Each end of an indexer's cam shaft runs in a cover that closes the housing, and the covers must also set the cam's depth of mesh. Depths are from the housing's outer face.
- Housing: a recess 82.5 across and 10 deep, then a 58 mm seat, with four M5 on 69.
- In the middle setting the shaft's axis lies 1 mm off the seat's axis, square to the line toward the axis of the turret, which the cam drives.
- The shaft must move at least 0.3 mm each way along that line, and stay where it is set.
- Bearing cup: 47 outside, 12 wide, its back at 9.75. A 1 mm shim, 37 x 47, goes behind it. Both must come out by hand.
- Shaft seal: 20 x 35 x 7, fitted from outside.
- Oil stands to the shaft's axis inside.
- The bearing pushes outward with 2,100 N.
- 1,200 a year; both ends should take the same part.

A round cover with its bore 1 mm off centre does both jobs: turning it shifts the shaft, and the seat stays sealed. Because the offset is only 1 mm, one degree moves the shaft 0.017 mm at most, which makes a fine setting easy. The offset starts square to the line of adjustment, so the shaft moves equally far each way. Arc slots let it swing 25° each way, giving sin 25° × 1 = 0.42 mm. Two 5 mm holes take a pin spanner.

I turn it from C45 and bore it in jaws set off centre. The spigot is ground with 0.04 mm of play so that it turns by hand, and it carries an O-ring groove. Under the groove the thinnest wall, on the offset side, is 3 mm. The cup has a shoulder at 8.75 mm, which leaves room for the shim. The seal sits against a 2 mm ledge. The flange fills the 10 mm recess, with the screw heads sunk 5.5 mm.

The model, in CadQuery:

```python
"""Eccentric cover. Turning it in its slots moves the cam toward the turret. The outer face lies on z = 0, the seats toward -y. The cup slides out by hand."""

import math

import cadquery as cq

CLEARANCE = {4: 4.5, 5: 5.5, 6: 6.6, 8: 9}
COUNTERBORE = {4: 8, 5: 10, 6: 11, 8: 15}
EDGE = 0.5  # chamfer on turned edges
SLIP = 0.04
LEAD_IN, LEAD_DROP = 2, 0.85  # taper where a seal or a press fit starts
GROOVE_W = 2.65
GROOVE_DEPTH = 1.5
TAPER_BORE, TAPER_OD, TAPER_T = 20, 47, 15.25  # ISO 355 bearing 30204
INPUT_SEAL = (TAPER_BORE, 35, 7)
SEAL_STOP = 2  # ledge behind a lip seal
SHIM = (37, TAPER_OD, 1)
BODY_W = 114
CONE_X = 32
CUP_X = CONE_X + TAPER_T
ECCENTRIC, COVER_SWING = 1, 25  # offset of the bore, and degrees of adjustment each way
COVER_D, COVER_T, COVER_SPIGOT, COVER_L, COVER_PCD, COVER_GROOVE = 82, 10, 58, 22, 69, 15
COVER_SINK, COVER_SCREWS, PIN_HOLE_D, PIN_HOLE_DEPTH = 5.5, 4, 5, 5
CUP_DEPTH = BODY_W / 2 - CUP_X - SHIM[2]


def turned(*half_section):
    """A solid of revolution about z, from (radius, z) corners."""
    return cq.Workplane("XZ").polyline(half_section).close().revolve(360, (0, 0, 0), (0, 1, 0))


def polar(radius, angle):
    """The point at a radius and an angle in degrees."""
    return radius * math.cos(math.radians(angle)), radius * math.sin(math.radians(angle))


def arc_slot(middle, width, depth):
    """A round-ended slot along the screw circle, down from z = 0."""
    inner, outer = (COVER_PCD - width) / 2, (COVER_PCD + width) / 2
    start, end = middle - COVER_SWING, middle + COVER_SWING
    return (
        cq.Workplane("XY")
        .moveTo(*polar(outer, start))
        .threePointArc(polar(outer, middle), polar(outer, end))
        .tangentArcPoint(polar(inner, end), relative=False)
        .threePointArc(polar(inner, middle), polar(inner, start))
        .tangentArcPoint(polar(outer, start), relative=False)
        .close()
        .extrude(-depth)
    )


r, rim = (COVER_SPIGOT - SLIP) / 2, COVER_D / 2
seal, stop, cup = INPUT_SEAL[1] / 2, INPUT_SEAL[1] / 2 - SEAL_STOP, TAPER_OD / 2

cover = turned((0, 0), (rim - EDGE, 0), (rim, -EDGE), (rim, -COVER_T), (r, -COVER_T), (r, LEAD_IN - COVER_L), (r - LEAD_DROP, -COVER_L), (0, -COVER_L))
groove = (
    cq.Workplane("XZ")
    .moveTo(COVER_SPIGOT / 2, -COVER_GROOVE)
    .rect(2 * GROOVE_DEPTH, GROOVE_W)
    .revolve(360, (0, 0, 0), (0, 1, 0))
)
bore = turned((0, 0), (seal + EDGE, 0), (seal, -2 * EDGE), (seal, -INPUT_SEAL[2]), (stop, -INPUT_SEAL[2]), (stop, -CUP_DEPTH),
              (cup, -CUP_DEPTH), (cup, EDGE - COVER_L), (cup + EDGE, -COVER_L), (0, -COVER_L))
cover = cover.cut(groove).cut(bore.translate((0, -ECCENTRIC, 0)))

for width, depth in ((COUNTERBORE[5], COVER_SINK), (CLEARANCE[5], COVER_T)):
    for k in range(COVER_SCREWS):
        middle = (k + 0.5) * 360 / COVER_SCREWS
        cover = cover.cut(arc_slot(middle, width, depth))

# for a pin spanner
pin_holes = (
    cq.Workplane("XY")
    .polarArray(COVER_PCD / 2, 0, 360, 2)
    .circle(PIN_HOLE_D / 2)
    .extrude(-PIN_HOLE_DEPTH)
)
cover = cover.cut(pin_holes)

result = cover
```
